The carbon arm tube of a drone, 55 mm outside and 51 mm inside with its fibres mostly lengthwise, is bonded over a metal spigot that reaches 86 mm into it; this part keeps the tube's end from splitting under a bending moment of 332 N m. All positions count from that tube end. A 4 mm locating pin sits at 19 mm, 0.1 mm below the tube's surface, and must not come out. A hand-turned ring with an M55 x 2 thread, 66 mm outside, backs off as far as the tube end and must stop there. A clamp collar 15 mm wide also has to fit over the spigot's length. Outdoor use, 360 a year.

Under bending, the spigot pries the tube's end open, and lengthwise fibres resist that poorly. A closed metal ring round the outside takes the hoop load.

It is turned from 6061 tube: 61 mm outside, with a 55.3 mm bore that leaves a 0.15 mm glue gap all round. The wall is 2.85 mm.

The length of 37 mm puts the pin at 19 mm near the middle, so the ring covers it and the pin can't leave. It also leaves 49 mm of spigot for the 15 mm collar.

The end face stands proud of the M55 thread, so the hand-turned ring runs against it and stays on the arm. All edges have 0.5 mm chamfers, which lead the cuff over the tube. Anodising protects it outdoors.

The part in CadQuery (millimetres):

```python
"""Tube cuff. The tube's end lies at z = 84, and the tube runs up z from there."""

import cadquery as cq

LEAD = 0.5  # lead-in chamfers
TUBE_FROM = 84
GLUE_GAP = 0.15
TUBE_D = 55
CUFF_D, CUFF_END = 61, 121

result = (
    cq.Workplane("XY", origin=(0, 0, TUBE_FROM))
    .circle(CUFF_D / 2)
    .circle(TUBE_D / 2 + GLUE_GAP)
    .extrude(CUFF_END - TUBE_FROM)
    .faces("|Z")
    .edges()
    .chamfer(LEAD)
)
```
